A vertical ball screw turns in two 8 x 22 x 7 mm angular-contact bearings that stand 0.4 mm out of their aluminium block; something must hold their outer rings down against 250 N upward. The block's top is 44 x 43 mm with the bearings' axis near its middle and M3 threads 7 mm deep at 28 x 24 mm around it. A 12 mm collar turns inside, and on it, 4 mm above the bearings, a nut measuring 15 mm across its corners. Yearly need: 300.

The load is a ring pressed down by four screws, so a flat plate is enough: 3 mm steel, 38 x 34 mm, cut by laser and zinc-plated.

Its 18 mm bore leaves a 2 mm wide ring of contact on the 22 mm outer ring. It also clears the turning nut by 1.5 mm all round. At 3 mm the plate stays below the nut's underside.

Because the bearings stand proud, the plate touches only them and bridges a 0.4 mm gap to the block. All the screw force therefore reaches the rings, but the plate is bent by it, so the screws get only 0.2 N m. That gives about 0.2 / (0.2 x 0.003) = 333 N each, or 1,330 N together against 250. The plate is weakest across its bore, where 34 - 18 = 16 mm of width is left. There two screws pull 14 mm from the axis, and half the ring pushes back at about 7 mm: 2 x 333 x 7 = 4,660 N mm, or 194 MPa over a section modulus of 16 x 3² / 6 = 24 mm³. That is below the steel's 235, but leaves no room for a higher torque. The screws are tightened crosswise and locked, since their preload is low.

The part in build123d (millimetres):

```python
"""Bearing cap."""

import math
from build123d import *

def grid(across, along):
    return [(a, b) for a in across for b in along]


def pair(size):
    return (-size / 2, size / 2)


CLEARANCE = {3: 3.4, 4: 4.5, 5: 5.5, 6: 6.6, 8: 9}
SUPPORT_CAP_SCREWS = grid(pair(28), pair(24))
WAYS = {"+X": (1, 0, 0), "-X": (-1, 0, 0), "+Y": (0, 1, 0), "-Y": (0, -1, 0), "+Z": (0, 0, 1), "-Z": (0, 0, -1)}
CUT = Mode.SUBTRACT
MIDDLE = [(0, 0)]
HANGING = (Align.CENTER, Align.CENTER, Align.MAX)


def spots(face, level, points):
    """Places on a face, each with z pointing out of it."""
    k = "XYZ".index(face[1])
    return [Plane((*p[:k], level, *p[k:]), x_dir=(0, 1, 0) if k == 0 else (1, 0, 0), z_dir=WAYS[face]).location for p in points]


def holes(face, level, points, d, depth, lead_in=0):
    with Locations(*spots(face, level, points)):
        Cylinder(d / 2, depth, align=HANGING, mode=CUT)
        if lead_in:
            Cone(d / 2, d / 2 + lead_in, lead_in, align=HANGING, mode=CUT)


def clear(face, level, points, m, depth):
    holes(face, level, points, CLEARANCE[m], depth)


def outline(points, radius=0):
    """A polygon; a third number at a corner, or radius, rounds it."""
    corners, ends, edges = [Vector(*p[:2]) for p in points], [], []
    for k, corner in enumerate(corners):
        r = points[k][2] if len(points[k]) > 2 else radius
        back, on = (corners[k - 1] - corner).normalized(), (corners[(k + 1) % len(corners)] - corner).normalized()
        half = math.acos(max(-1, min(1, back.dot(on)))) / 2
        reach = r / math.tan(half)
        ends.append((corner + back * reach, r and corner + (back + on).normalized() * (r / math.sin(half) - r), corner + on * reach))
    for (start, middle, end), following in zip(ends, ends[1:] + ends[:1]):
        if middle:
            edges.append(Edge.make_three_point_arc(start, middle, end))
        if (following[0] - end).length > 1e-6:
            edges.append(Edge.make_line(end, following[0]))
    return Face(Wire(edges))


def frame(a, b, radius=0):
    return outline([(a[0], b[0]), (a[1], b[0]), (a[1], b[1]), (a[0], b[1])], radius)


def window(centre, size, radius=0):
    return frame([centre[0] + s for s in pair(size[0])], [centre[1] + s for s in pair(size[1])], radius)


def prism(axis, span, sections, mode=Mode.ADD, at=Location()):
    """Extrudes one or more sections along an axis."""
    plane = {"X": Plane.YZ.offset(span[0]), "Y": Plane.XZ.offset(-span[0]), "Z": Plane.XY.offset(span[0])}[axis]
    way = Plane(at).from_local_coords(Vector(WAYS["+" + axis])) - at.position
    extrude([at * (plane * s) for s in (sections if isinstance(sections, list) else [sections])], amount=span[1] - span[0], dir=way, mode=mode)


with BuildPart() as p:
    prism("Z", (0, 3), window((0, 0), (38, 34), 4))
    holes("+Z", 3, MIDDLE, 18, 3)
    clear("+Z", 3, SUPPORT_CAP_SCREWS, 3, 3)

result = p.part
```
